A brass worm at 7,700 rpm drives this wheel in a battery-powered lock, where the motor should lose little to friction; 200,000 a year. The worm is right-handed with three starts, module 0.5, pitch diameter 4.3 mm and a lead angle of 20.4 degrees. Its axis passes 9.35 mm from the wheel's and 3.7 mm above the collar on which the gear stands. The ratio is 9:1. The wheel sits on the top 2.3 mm of a steel pinion, from 2.7 to 5.0 mm above the collar: 12 teeth, module 0.5, shift +0.5, 7.4 across the tips. A 1.97 mm pin passes through. Another gear turns below 2.3 mm, and a 4.5 mm shim lies on top at 6.6 mm. Keep within 7.9 mm of the axis. The worst torque is 0.17 N m.

Nine to one with three starts makes 27 teeth, helical to match the worm. Acetal slides well on brass at about 1.8 m/s. At the worst torque the teeth carry 24 N over a 3 mm face, an estimated 54 MPa against a yield of about 65: enough, without much to spare.

The blank is moulded with its spline, and the teeth are then hobbed true to it, which also removes the gate's scar from the rim.

It is pressed on the pinion's own teeth, 0.05 mm tight, so torque passes through twelve flanks. Moulding it round the pinion would lock shrinkage stress into the rim. The spline is blind: its floor stops the wheel at the right height, and the shim above keeps it there. The sockets for the pinion's tips are rounded clear of them. The hub tapers from 9 to 4.5 mm to meet the shim.

CAD program (build123d, mm):

```python
"""First wheel. Helical, right-handed. Its lower face lies at z = 0, 2.7 above the collar. It is pressed on the pinion down to the spline's floor, and the shim above keeps it there."""

from functools import cache
from math import acos, asin, atan2, cos, degrees, pi, radians, sin, tan
from build123d import *

CORE_DRAFT = 3
PRESSURE_ANGLE, SHIFT, PINION_ADDENDUM = 20, 0.5, 0.9  # the pinion is shifted out and its tips blunted; this wheel's own teeth are not shifted
BACKLASH = 0.05
WORM_MODULE, WORM_STARTS, WORM_PITCH_D, FIRST_WHEEL_TEETH = 0.5, 3, 4.3, 27
MIDDLE_MODULE = 0.5
FIRST_PINION_TEETH = 12
PIN_COLLAR_T = 0.5
SHIM_D = 4.5
PIN_BOSS_TOP = 2.2
GEAR_L, FIRST_PINION_L, FIRST_WHEEL_Z = 6.6, 5, 5.4
FIRST_WHEEL_W = 3
WHEEL_HUB_D, WHEEL_HOLE, SPLINE_PRESS, SPLINE_CROWN, SPLINE_LEAD_IN = 9, 2.3, 0.05, 0.1, 0.4
LEAD_ANGLE = degrees(asin(WORM_STARTS * WORM_MODULE / WORM_PITCH_D))
WORM_PITCH = pi * WORM_MODULE / cos(radians(LEAD_ANGLE))
FIRST_WHEEL_D = FIRST_WHEEL_TEETH * WORM_PITCH / pi
FIRST_WHEEL_LEAD = pi * FIRST_WHEEL_D / tan(radians(LEAD_ANGLE))
GEAR_Z = PIN_BOSS_TOP + PIN_COLLAR_T
GEAR_TOP = GEAR_Z + GEAR_L
SPLINE_L = GEAR_Z + FIRST_PINION_L - FIRST_WHEEL_Z


def polar(radius, angle, centre=(0, 0)):
    return centre[0] + radius * cos(radians(angle)), centre[1] + radius * sin(radians(angle))


def turned(profile, at=(0, 0)):
    """A solid of revolution about an upright axis, from points (radius, z)."""
    with BuildPart() as solid:
        with BuildSketch(Plane.XZ):
            Polygon(*profile, align=None)
        revolve(axis=Axis.Z)
    return Pos(*at) * solid.part


def stud(at, d, root, tip):
    """A core pin, d across at its tip."""
    return turned([(0, root), (d / 2 + abs(tip - root) * tan(radians(CORE_DRAFT)), root), (d / 2, tip), (0, tip)], at)


@cache
def gear_outline(module, teeth, shift=0.0, helix=0.0, backlash=BACKLASH, addendum=1.0, dedendum=1.25, crown=0.0):
    """Involute teeth with rounded roots; one tooth points along +x. A crown rounds the tips outward."""
    pitch_r = module * teeth / 2 / cos(radians(helix))
    angle = atan2(tan(radians(PRESSURE_ANGLE)), cos(radians(helix)))
    base_r, tip_r, root_r = pitch_r * cos(angle), pitch_r + module * (addendum + shift), pitch_r - module * (dedendum - shift)
    thickness = (module * (pi / 2 + 2 * shift * tan(radians(PRESSURE_ANGLE))) - backlash) / cos(radians(helix))

    def half_tooth(radius):
        roll = acos(min(1, base_r / radius))
        return degrees(thickness / 2 / pitch_r + tan(angle) - angle - tan(roll) + roll)

    foot_r = root_r + 0.25 * module
    radii = [foot_r + (tip_r - foot_r) * share for share in (0, 0.125, 0.25, 0.5, 0.75, 1)]
    step = 360 / teeth
    with BuildSketch() as outline:
        with BuildLine():
            for k in range(teeth):
                rising = [polar(r, k * step - half_tooth(r)) for r in radii]
                falling = [polar(r, k * step + half_tooth(r)) for r in reversed(radii)]
                Spline(rising)
                ThreePointArc(rising[-1], polar(tip_r + crown, k * step), falling[0])
                Spline(falling)
                ThreePointArc(falling[-1], polar(root_r, (k + 0.5) * step), polar(foot_r, (k + 1) * step - half_tooth(foot_r)))
        make_face()
    return outline.sketch


def pinion_radii(module, teeth):
    """At the root and at the tip."""
    return [module * (teeth / 2 + SHIFT + height) for height in (-1.25, PINION_ADDENDUM)]


def first_wheel_hub():
    top = GEAR_TOP - FIRST_WHEEL_Z
    return turned([(0, FIRST_WHEEL_W), (WHEEL_HUB_D / 2, FIRST_WHEEL_W), (SHIM_D / 2, top), (0, top)])


def first_wheel_socket():
    """A blind spline, tight on the pinion's flanks and roots and rounded clear of its tips, and the pin's hole through its floor."""
    root, tip = pinion_radii(MIDDLE_MODULE, FIRST_PINION_TEETH)
    with BuildPart() as socket:
        extrude(gear_outline(MIDDLE_MODULE, FIRST_PINION_TEETH, SHIFT, backlash=BACKLASH + SPLINE_PRESS, addendum=PINION_ADDENDUM,
                             dedendum=1.25 + SPLINE_PRESS / 2 / MIDDLE_MODULE, crown=SPLINE_CROWN), amount=SPLINE_L)
        add(turned([(0, 0), (tip + 2 * SPLINE_CROWN, 0), (root - SPLINE_CROWN, SPLINE_LEAD_IN), (0, SPLINE_LEAD_IN)]))
        add(stud((0, 0), WHEEL_HOLE, SPLINE_L, GEAR_TOP - FIRST_WHEEL_Z))
    return socket.part


teeth = gear_outline(WORM_MODULE, FIRST_WHEEL_TEETH, helix=LEAD_ANGLE).face()
with BuildPart() as wheel:
    add(Solid.extrude_linear_with_rotation(teeth, (0, 0, 0), (0, 0, FIRST_WHEEL_W), 360 * FIRST_WHEEL_W / FIRST_WHEEL_LEAD))
    add(first_wheel_hub())
    add(first_wheel_socket(), mode=Mode.SUBTRACT)

result = wheel.part
```
